Behind each cable bay of a switchgear cabinet runs a duct for the hot gas of an internal fault. This part is the wall between the two. Datum in mm: x from the bay's middle, y back from the cabinet's front, z from the floor.

- Side walls at x ±163. Raised seats on them, 24 across at the root, stand in to x ±159 and take 4.8 rivets at y 508, z 59, 174, 289 and 404.
- Some side walls step in by 4 from z 423 upward, and have 2 thick feet that reach in to x ±129.
- The tank's underside is at z 463. Beside the stepped walls its 3 thick side lips hang down to z 435, at x ±156 to ±159.
- An earth bar lies on the front face, at y 495, held by M12 bolts at x 0 and −80, z 107.
- Gas pressure from behind should close the side joints, not open them.
- Indoors, unpainted; 1,800 a year.

The wall has to seal against side walls that it touches only at raised seats. I cut it from 2 mm galvanised sheet by laser and bend both sides back into the duct.

Each flange runs 28 mm along the seats at x ±159, past their 24 mm roots, and takes the four rivets in 5 mm holes. Then it flares out to x ±163 and meets the wall itself. Gas in the duct pushes this free lip outward, so pressure tightens the joint.

Beside a straight wall the flange runs up to z 462, 1 mm under the tank. If it stopped at 422, as it does beside a stepped wall, only the flat sheet would go on to the tank at 463, and it ends at 154 mm from the bay's middle. A slit 41 mm high and 9 mm wide would stay open at that upper corner, and hot gas would blow through it into the cable bay.

Beside a stepped wall the flange stops at 422, just below the step. There the slit would be 9 mm wide at its foot and 5 mm just under the tank's lip, so from z 423 to 434 a wing of the flat sheet reaches out to within 1 mm of the wall. A 1 mm slot parts the wing from the flange, so that only the flange bends. Beside the lip itself 2 mm stay open, as room to lower the tank.

This corner is not tight yet. Gas can pass over the flange's top edge into the 4 mm gap between flange and wall, and out of it into the cable bay. Before the part is made, the flange here must run on up to z 432 in place of the wing, with its flared lip cut on a slant to follow the step. That leaves less than 1 mm open beside the wall and 3 mm under the tank's lip. The model below still draws the wing.

At the floor the sheet narrows on the stepped side to 127 mm from the middle and clears the wall's foot. 2 mm stay open round the foot, as room to slide it under. A straight wall has no foot, and the same cut beside it would leave a slit 4 mm high and 36 mm wide open to the hot gas. On those sides sheet and flange run down to the floor.

That takes three blanks, for the left, middle and right bays, 600 a year of each, as only the cabinet's outer walls are stepped. The model below draws the left bay's, and its BAY picks the other two.

Two 13.5 mm holes take the earth bar's bolts. The zinc coating needs no paint, so the rivets and bolts bond directly.

The part in FreeCAD (millimetres):

```python
"""Cell back. Here y runs from the sheet's front face, 495 behind the cabinet's front."""

import math
import FreeCAD as App
import Part
from FreeCAD import Vector

SHEET = 2  # most panels, bent to an inside radius of one thickness
BEND = 2 * SHEET
RIVET_HOLE = 5
CLEAR = {3: 3.4, 4: 4.5, 5: 5.5, 6: 6.6, 8: 9, 10: 11, 12: 13.5}  # clearance holes by thread
TANK_SUMP = 463
CELL_W = 330
CELL_BACK = 495
JOGGLE, JOGGLE_RUN, STRIP_H = 4, 11, 29
DIMPLE_H = 4
BACK_RIVETS = [(508, 59 + 115 * i) for i in range(4)]
EARTH_BAR_Z = 107
EARTH_BOLT_U = -80
BAY = -1  # -1 is the left bay, 0 the middle, 1 the right; an outer bay has its stepped wall on that side


def uprights(shape, *points):
    """The vertical edges at (x, y) points and at their mirror images in x."""
    return [
        e for e in shape.Edges
        if e.BoundBox.ZLength > 1
        and any(math.hypot(abs(e.CenterOfMass.x) - x, e.CenterOfMass.y - y) < 0.01 for x, y in points)
    ]


CELL_INNER = CELL_W / 2 - SHEET - DIMPLE_H  # from a compartment's middle to the dimples' seats

flat, foot, top = CELL_INNER - BEND - 1, 127, TANK_SUMP - STRIP_H - JOGGLE_RUN - 1
flange = [(CELL_INNER, 0), (CELL_INNER, 28), (CELL_INNER + DIMPLE_H, 42)]

# The flange's inner face, one thickness in from the outer one
lean = math.atan2(flange[2][0] - flange[1][0], flange[2][1] - flange[1][1])
inner = [
    (CELL_INNER - SHEET, SHEET),
    (CELL_INNER - SHEET, flange[1][1] + SHEET * math.tan(lean / 2)),
    (flange[2][0] - SHEET * math.cos(lean), flange[2][1] + SHEET * math.sin(lean)),
]

# Bent sides: sharp section first, then the bends; only beside a stepped wall does the flange stop short
sides = []
for hand in (-1, 1):
    low, high = (BEND, top) if hand == BAY else (0, TANK_SUMP - 1)
    section = [Vector(hand * x, y, low) for x, y in [(flat, 0)] + flange + inner[::-1] + [(flat, SHEET)]]
    side = Part.Face(Part.makePolygon(section + section[:1])).extrude(Vector(0, 0, high - low))
    side = side.makeFillet(BEND, uprights(side, flange[0], inner[1]))
    side = side.makeFillet(SHEET, uprights(side, inner[0], flange[1]))
    sides.append(side)

# Flat panel; beside a stepped wall it has a narrower foot, and a wing that follows the step up to the tank's lip
wing, wing_top = flange[2][0] - 1, TANK_SUMP - STRIP_H
straight = [(flat, 0), (flat, TANK_SUMP)]
stepped = [
    (foot, 0), (foot, BEND), (flat, BEND), (flat, top + 1),
    (wing, top + 1), (wing - JOGGLE, wing_top), (flat, wing_top), (flat, TANK_SUMP),
]
left, right = [stepped if hand == BAY else straight for hand in (-1, 1)]
outline = [Vector(x, 0, z) for x, z in right + [(-x, z) for x, z in left[::-1]]]
panel = Part.Face(Part.makePolygon(outline + outline[:1])).extrude(Vector(0, SHEET, 0))
back = panel.multiFuse(sides).removeSplitter()

# Rivet holes through both flanges, and the earth bolts' holes
holes = [
    Part.makeCylinder(RIVET_HOLE / 2, CELL_W, Vector(-CELL_W / 2, y - CELL_BACK, z), Vector(1, 0, 0))
    for y, z in BACK_RIVETS
]
holes += [
    Part.makeCylinder(CLEAR[12] / 2, 3 * SHEET, Vector(x, -SHEET, EARTH_BAR_Z), Vector(0, 1, 0))
    for x in (0, EARTH_BOLT_U)
]
back = back.cut(holes)

result = back
Part.show(result)
```
